At each end of a lifting work platform a guard closes off the drop. Design its main member.

It stands on two feet, level with the floor, whose middles are 1,270 mm apart. The top must be at least 1,100 mm above the floor. A flat bar is welded between the uprights near the floor, and small eyes for straps on their sides. A clamp for the radio control grips the top; clamps exist for all common round sizes from 25 to 42 mm.

People lean on it and pull themselves along: 500 N horizontally at any point of the top, including directly above one foot. Hands slide along it all day, so no sharp edges or corners. It lives outdoors. Water that gets in can drain through the feet. Eighty a year are needed.

One tube bent twice makes both uprights and the handrail, without a joint where hands run. S355 tube of 33.7 mm is comfortable to grip and within the clamps' range.

The worst push is above one foot. If that leg takes it alone, the moment at the floor is 500 N × 1,100 mm = 550 N m. With a 3.2 mm wall the section modulus is 2,139 mm³ and the stress 257 MPa, a factor of 1.38 to yield. A 2.6 mm wall would give 300 MPa and only 1.18, too little next to a weld.

The tube's axis is 1,100 mm above the floor, so its top lies at 1,117. The bends have a radius of 80 mm, about 2.4 diameters. Both ends are open and cut square, so they stand flat on the feet and drain through them. After welding, the hoop is powder coated.

The part in OpenSCAD (millimetres):

```openscad
// Hoop.

$fn = 96;

TUBE_D = 33.7;
TUBE_BEND = 80;
HOOP_X = 635;
HOOP_H = 1100;
HOOP_WALL = 3.2;

eps = 0.01;

// Rod bent through the hoop's corners, its feet lengthened by extra.
module bent_rod(d, radius, extra = 0) {
    x = HOOP_X - radius;
    z = HOOP_H - radius;
    steps = $fn / 4;

    // Each section: bend centre x, z and the angle around it.
    sections = concat(
        [[-x, -extra, 180]],
        [for (i = [0:steps]) [-x, z, 180 - 90 * i / steps]],
        [for (i = [0:steps]) [x, z, 90 - 90 * i / steps]],
        [[x, -extra, 0]]
    );
    n = $fn;
    last = len(sections) - 1;

    points = [
        for (s = sections, j = [0:n - 1])
            let (t = 360 * j / n, r = radius + d / 2 * cos(t))
            [s[0] + r * cos(s[2]), d / 2 * sin(t), s[1] + r * sin(s[2])]
    ];
    sides = [
        for (i = [0:last - 1], j = [0:n - 1])
            let (k = (j + 1) % n)
            [i * n + j, i * n + k, (i + 1) * n + k, (i + 1) * n + j]
    ];
    ends = [
        [for (j = [n - 1:-1:0]) j],
        [for (j = [0:n - 1]) last * n + j]
    ];
    polyhedron(points, concat(sides, ends), convexity = 4);
}

// Tube, or rod if wall is 0, bent through corners.
module bent_round(d, wall, radius) {
    difference() {
        bent_rod(d, radius);
        if (wall > 0)
            bent_rod(d - 2 * wall, radius, eps);
    }
}

module hoop() {
    bent_round(TUBE_D, HOOP_WALL, TUBE_BEND);
}

hoop();
```
